A spreader's end beam lies across a container and hangs from one telescopic boom. This plate is the beam's outer wall. Datum: y = 0 at the container's middle, z = 0 at the top of its corner castings.

- Boom: box 300 mm wide centred at y = −182, top at z = 700. Its webs and top flange meet the plate above z = 240.
- Lock blocks: 80 mm high from z = 0, between 799 and 1,219 mm on both sides.
- Beam flanges: 20 mm thick, centred at z = 40 and 230, between the blocks.
- Load: 98 kN down at y = ±1,130.
- Between the blocks, stay clear of the container's roof.
- Fitters must reach a hose junction behind the plate at y = −182, z = 185.
- Width limit of the plate: the container's 2,438 mm. Caps 12 mm thick and 180 mm high close the beam's ends outside it.
- Salt air. 60 a year.

The boom sits off centre, so one lock pulls 1,161 mm from the boom's nearer side: 98 × 1.161 = 114 kNm. A 240 mm deep beam meeting a boom that rises to 700 mm at a square corner would gather that moment in one point.

So the wall and its gusset are one 12 mm S355 plate. It rises from 240 mm to the boom's top and closes the boom's end. R300 blends start the rise and R120 blends lead into the upright edges. I still estimate 280 MPa along that edge at full load, to be inspected after proof loading. Proof loading doesn't show fatigue: a clean cut edge (EN 1993-1-9, category 125) lasts 2,000,000 × (125 / 280)³ = 178,000 such lifts at best, so the edge must also be inspected for cracks every year.

At the lock blocks the lower edge is at z = 0. Between them it lifts to 25 mm, off the roof. The top slopes down to 180 mm at the ends, where little moment is left.

A 400 × 120 mm slot opposite the junction lets hands in. Laser cutting makes the blends, slot and drain holes in one pass.

Rain comes in through the slot. In an undrained beam it would stand 30 mm deep on the lower flange, between the lock blocks, and leave its salt there. Two 20 mm drain holes, at y = ±700, z = 60, let it out: their lowest point is level with the flange's top, at z = 50. The load compresses this lower side of the beam, so the holes stay out of the stretched upper edge.

CAD program (CadQuery, mm):

```python
"""End outer web."""

import cadquery as cq

WEB = 12
SHIM_T = 4  # a shim is picked from 2 to 6 thick at assembly
PAD_T = 20
PAD_H = SHIM_T + PAD_T
BOX_HALF = 2438 / 2
BOOM_W = 300
BOOM_HI = 700
BOOM_GAP = PAD_H + 2  # with play for a welded box
BOOM_Y = WEB / 2 + BOOM_GAP + BOOM_W / 2
END_H = 240
GUSSET_BLEND = 300
BLOCK_L = 420


def both_sides(half):
    """An outline that is symmetric about x = 0, from its right half."""
    return [*half, *[(-x, y) for x, y in reversed(half)]]


END_EDGE = both_sides([(BOX_HALF - 120, END_H), (BOX_HALF, END_H - 60), (BOX_HALF, 0), (BOX_HALF - BLOCK_L, 0), (BOX_HALF - BLOCK_L - 60, 25)])


def make_end_outer_web():
    """Rises into a gusset that closes the boom. Drawn flat: x is the brief's y, and y is its z."""
    gusset = [(y - BOOM_Y, z) for y, z in both_sides([(-400, END_H), (-BOOM_W / 2, 450), (-BOOM_W / 2, BOOM_HI)])]
    drains = [(x, 60) for x in (-700, 700)]  # they start level with the lower flange's top
    gusset_feet = cq.selectors.BoxSelector((-BOOM_Y - 410, END_H - 1, -1), (-BOOM_Y + 410, END_H + 1, 1))
    gusset_necks = cq.selectors.BoxSelector((-BOOM_Y - 160, 449, -1), (-BOOM_Y + 160, 451, 1))
    return (
        cq.Workplane("XY")
        .polyline(END_EDGE + gusset)
        .close()
        .pushPoints(drains)
        .circle(20 / 2)
        .moveTo(-BOOM_Y, 160)
        .slot2D(400, 120)
        .extrude(WEB / 2, both=True)
        .edges("|Z")
        .edges(gusset_feet)
        .fillet(GUSSET_BLEND)
        .edges("|Z")
        .edges(gusset_necks)
        .fillet(120)
    )


result = make_end_outer_web()
```
